The lift tower of a guided vehicle needs the cover for its inner wall and both sides, 200 a year, lowered over the finished mast from above; a separate cover closes the outer side. With x outward from the vehicle's middle, y from its centreline and z from the floor, the tower may fill x = 235 to 398.5 and y = ±200 above a base whose top is at z = 255.5, or at z = 190 where x is under 246, and two 12 mm lifting arms at y = ±174, one with a 9 mm cable above it, cross the inner wall anywhere up to z = 1,020. It is held by M4 threads in the mast's foot at y = ±100, z = 259, and by M5 threads in four lugs that end at x = 397, y = ±181, z = 450 and 1,150; it carries the outer cover by M4 screws at y = ±166, z = 366 and 1,440, and a cap resting at z = 1,497, with M4 screws at x = 250, y = ±100.

Lowering it over the mast calls for a U that is open on the outer side. One sheet of 1.5 mm DC01, laser-cut and bent, gives inner wall, both sides and two 45 mm lips. A flange at the top is bent first, while the sheet is still flat; the cap sits on it.

The lips lie just outside the lugs' ends. The shell therefore comes down past them, and its four screws are reached from the open side, later hidden by the outer cover. The same lips have clinch holes for that cover.

The arms need two slots from the bottom edge up. At 30 mm wide they leave 9 mm on each side of an arm; they end at z = 1,286. Between them the wall stops at z = 254, just below its two screws into the foot. These hold only its lower end: 318 mm wide, over 1 m high and 1.5 mm thick, with both long edges free, it would still flap. Two 3 x 10 mm steel ribs, separate pieces that the model below leaves out, are therefore welded upright to its inside at y = ±140, from z = 270 to 1,370, standing 10 mm into the tower; they raise its second moment of area from 89 to about 2,350 mm⁴. The sides end on the base at z = 255.5, and only a narrow strip at each inner corner runs farther down.

The model, in build123d:

```python
"""Lift shell."""

from build123d import *

SKIN, BEND_R = 1.5, 1.5
DECK_Z = 254
BASE_Z = DECK_Z + SKIN
STEP_X, STEP_Z = 246, 190
NOSE_Z = 228
WINDOW_Y = 118
HEIGHT = 1500
TOWER_IN = 235
TOWER_OUT = 450
TOWER_Y = 200
SEAM_X = 398.5
LIP_Y = 155
CAP_Z = 1468
CAP_T = 3
SLOT_W = 30
SLOT_TOP = 1286
FOOT_T = 10
TIE_Y = 187
LUG_W, CONTROL_LUG_Y, LUG_END = 12, 164, SEAM_X - SKIN
CONTROL_TIE_ZS = (645, 1260)
LIFT_TIE_ZS = (450, 1150)
ARM_Y = 174
CLEARANCE = {3: 3.4, 4: 4.5, 5: 5.5, 6: 6.6, 8: 9}
CLINCH_HOLE = 5.4
UP = (0, 0, 1)
FORE = (1, 0, 0)
AFT = (-1, 0, 0)
FAR = (0, 1, 0)
SIGNS = (-1, 1)
CUT = Mode.SUBTRACT


def at(x, y, z, way=UP, along=None):
    """A place whose z axis points that way."""
    return Location(Plane((x, y, z), x_dir=along or (UP if way[2] == 0 else FORE), z_dir=way))


def sunk(places, depth):
    return [p * Pos(0, 0, -depth) for p in places]


HERE = Location()
CONTROL_LUGS, LIFT_LUGS = ([at(LUG_END, j * y, z, FORE) for z in zs for j in SIGNS] for y, zs in ((CONTROL_LUG_Y, CONTROL_TIE_ZS), (TIE_Y - LUG_W / 2, LIFT_TIE_ZS)))
CAP_SCREWS = [at(TOWER_IN + 15, j * 100, HEIGHT) for j in SIGNS]
WALL_SCREWS = [at(TOWER_IN, j * 100, DECK_Z + FOOT_T / 2, AFT) for j in SIGNS]
COVER_SCREWS = [at(TOWER_OUT, j * 166, z, FORE) for j in SIGNS for z in (366, 1440)]


def block(x0, x1, y0, y1, z0, z1, mode=Mode.ADD):
    with Locations(((x0 + x1) / 2, (y0 + y1) / 2, (z0 + z1) / 2)):
        Box(abs(x1 - x0), abs(y1 - y0), abs(z1 - z0), mode=mode)


def rod(d, z0, z1, places=(HERE,), mode=Mode.ADD):
    with Locations(*sunk(places, -(z0 + z1) / 2)):
        Cylinder(d / 2, abs(z1 - z0), mode=mode)


def outline(points, plane=Plane.XY):
    """A closed sketch through (u, v) corners; a third number rounds that corner."""
    with BuildSketch(plane) as sketch:
        Polygon(*[p[:2] for p in points], align=None)
        for u, v, r in (p for p in points if len(p) == 3):
            fillet(sketch.vertices().sort_by_distance((u, v, 0))[0], r)
    return sketch.sketch


def prism(points, axis, start, end, mode=Mode.ADD):
    """Extrudes an outline along an axis: (y, z) along X, (x, z) along Y, (x, y) along Z."""
    plane, way = {"X": (Plane.YZ.offset(start), FORE), "Y": (Plane.XZ.offset(-start), FAR), "Z": (Plane.XY.offset(start), UP)}[axis]
    extrude(outline(points, plane), end - start, dir=way, mode=mode)


def rounded(u0, u1, v0, v1, r):
    return [(u0, v0, r), (u1, v0, r), (u1, v1, r), (u0, v1, r)]


def mirrored(half):
    """The whole of an outline that is symmetric about u = 0."""
    return half + [(-p[0], *p[1:]) for p in reversed(half)]


def pad(places, length, width, r, z0, z1, mode=Mode.ADD):
    """A block with round corners on each place; round ends where r is half the width."""
    for place in places:
        with BuildSketch(Plane(place * Pos(0, 0, z0))) as sketch:
            SlotOverall(length, width) if 2 * r == width else RectangleRounded(length, width, r)
        extrude(sketch.sketch, z1 - z0, mode=mode)


def bent(line, t, r=BEND_R):
    """The section of a bent sheet that lies left of the line; a third number is that bend's inside radius."""
    spots = [Vector(*p[:2]) for p in line]
    ways = [(b - a).normalized() for a, b in zip(spots, spots[1:])]
    one, other = [], []
    for k, spot in enumerate(spots):
        a, b = ways[max(k - 1, 0)], ways[min(k, len(ways) - 1)]
        across = spot + Vector(-a.Y - b.Y, a.X + b.X) * (t / (1 + a.dot(b)))
        inside, turn = (line[k][2] if len(line[k]) == 3 else r), a.cross(b).Z
        radii = ((), ()) if abs(turn) < 1e-9 else ((inside + t,), (inside,))[:: 1 if turn > 0 else -1]
        one.append((spot.X, spot.Y, *radii[0]))
        other.append((across.X, across.Y, *radii[1]))
    return one + other[::-1]


def drilled(places, d, depth):
    rod(d, -depth, 0, places, CUT)


def cleared(places, thread, depth):
    drilled(places, CLEARANCE[thread], depth)


def tower_shell(lugs):
    """Inner wall, sides and lips of the tower; x runs outward from the vehicle's middle."""
    top, flange = HEIGHT - CAP_T, TOWER_Y - 35
    with BuildPart() as part:
        prism(bent([(SEAM_X, LIP_Y), (SEAM_X, TOWER_Y), (TOWER_IN, TOWER_Y), (TOWER_IN, -TOWER_Y), (SEAM_X, -TOWER_Y), (SEAM_X, -LIP_Y)], SKIN), "Z", STEP_Z + 2, CAP_Z)
        block(STEP_X - 0.5, SEAM_X, -TOWER_Y, TOWER_Y, STEP_Z, BASE_Z, CUT)
        prism(mirrored([(TOWER_Y - 4, CAP_Z), (TOWER_Y - 4, top - 3.5, 23), (flange + 2, top - 3.5), (flange + 2, top - 5), (flange, top - 5)]), "X", TOWER_IN, TOWER_IN + SKIN)
        prism(bent([(TOWER_IN + 28, top), (TOWER_IN, top), (TOWER_IN, CAP_Z)], SKIN), "Y", -flange, flange)
        prism(rounded(-WINDOW_Y, WINDOW_Y, STEP_Z - 10, NOSE_Z, 2), "X", TOWER_IN, TOWER_IN + SKIN, CUT)
        rod(6.6, 0, SKIN, lugs, CUT)
        drilled(sunk(CAP_SCREWS, CAP_T), CLINCH_HOLE, SKIN)
    return part.part


with BuildPart() as part:
    add(tower_shell(LIFT_LUGS))
    pad([at(TOWER_IN, j * ARM_Y, SLOT_TOP / 2, FORE) for j in SIGNS], SLOT_TOP, SLOT_W, SLOT_W / 2, 0, SKIN, CUT)
    block(TOWER_IN, TOWER_IN + SKIN, -ARM_Y, ARM_Y, STEP_Z, DECK_Z, CUT)  # the wall between the slots ends under its screws
    cleared(WALL_SCREWS, 4, SKIN)
    drilled(sunk(COVER_SCREWS, TOWER_OUT - SEAM_X), CLINCH_HOLE, SKIN)

result = part.part
```
